- Connects the metal backings of two piezoelectric actuators to a common return, on the hub of a very light flying robot.
- Datum: on the upright centre line of a flat hub face 2.68 mm wide, level with the middle of the actuators. The face runs from 5 mm above the datum to 7.5 mm below it.
- An actuator leaves each side edge of that face, 24° off the face's normal, so the two open outward in a V. At the hub they reach 4.25 mm above and below the datum. Their inner faces are the contacts. They are solid for only 0.6 mm from the hub; slots begin there.
- Return wires, 0.08 mm thick, arrive 6.7 mm below the datum.
- Load: about 1 mA in the mean, at up to 175 V across the actuators. The actuators flap at 114 Hz but hardly move this close to the hub.
- Heat near the actuators can spoil them.
- Needed: 60 a year.

With so little current, handling sets the thickness, not resistance. I take copper foil of 0.03 mm, laser-cut as a tee and folded at both ends.

The crossbar lies on the hub's face at the datum. Each end folds 66°, which is 90° less the actuator's 24°, and ends in a flap 0.5 mm long. With the bend, a flap reaches 0.56 mm from the hub, just inside the 0.6 mm of solid metal. The inside radius is 0.06 mm, so the fold sits close in the corner.

The stem is 0.8 mm wide and runs down to 7.2 mm below the datum. The wires arrive 0.5 mm above its foot, and the foot ends 0.3 mm short of the hub face's edge. That keeps wire work away from the contacts, and 2.45 mm below the actuators.

Conductive glue joins the flaps without heat. Dark paint covers the rest; flaps and foot stay bare.

The part in CadQuery (millimetres):

```python
"""Earth strap."""

import math
import cadquery as cq

HALF_V = 24                     # each wing stands this far from its pair's centre line
ROOT_Y = 0.85
CUT_R = 0.1                     # inside corners of laser-cut foils
SEAT_L = 1.2                    # length glued in the hub's slot
STRAP_T, STRAP_W, STRAP_L, STRAP_FLAP, STRAP_R = 0.03, 0.8, 7.2, 0.5, 0.06


def sin(degrees):
    return math.sin(math.radians(degrees))


def cos(degrees):
    return math.cos(math.radians(degrees))


def tan(degrees):
    return math.tan(math.radians(degrees))


RIB_Y = ROOT_Y + SEAT_L * sin(HALF_V)


def earth_strap():
    """A tee on the hub's face, whose ends lie on the metal backings of both actuators. Origin at the datum: x to the side, y up, z away from the hub."""
    bend = 90 - HALF_V
    outer_r = STRAP_R + STRAP_T
    reach = RIB_Y - outer_r * tan(bend / 2)

    def on_bend(radius, angle):
        return reach + radius * sin(angle), outer_r - radius * cos(angle)

    # the crossbar with its folded ends, from the section of its right half
    crossbar = (
        cq.Workplane("XZ")
        .moveTo(0, 0)
        .lineTo(reach, 0)
        .threePointArc(on_bend(outer_r, bend / 2), on_bend(outer_r, bend))
        .line(STRAP_FLAP * cos(bend), STRAP_FLAP * sin(bend))
        .line(-STRAP_T * sin(bend), STRAP_T * cos(bend))
        .lineTo(*on_bend(STRAP_R, bend))
        .threePointArc(on_bend(STRAP_R, bend / 2), on_bend(STRAP_R, 0))
        .lineTo(0, STRAP_T)
        .close()
        .extrude(STRAP_W / 2, both=True)
        .mirror("YZ", union=True)
    )
    tail = (
        cq.Workplane("XY")
        .center(0, -STRAP_L / 2)
        .rect(STRAP_W, STRAP_L)
        .extrude(STRAP_T)
    )
    return crossbar.union(tail).edges("|Z").fillet(2 * CUT_R)


result = earth_strap()
```
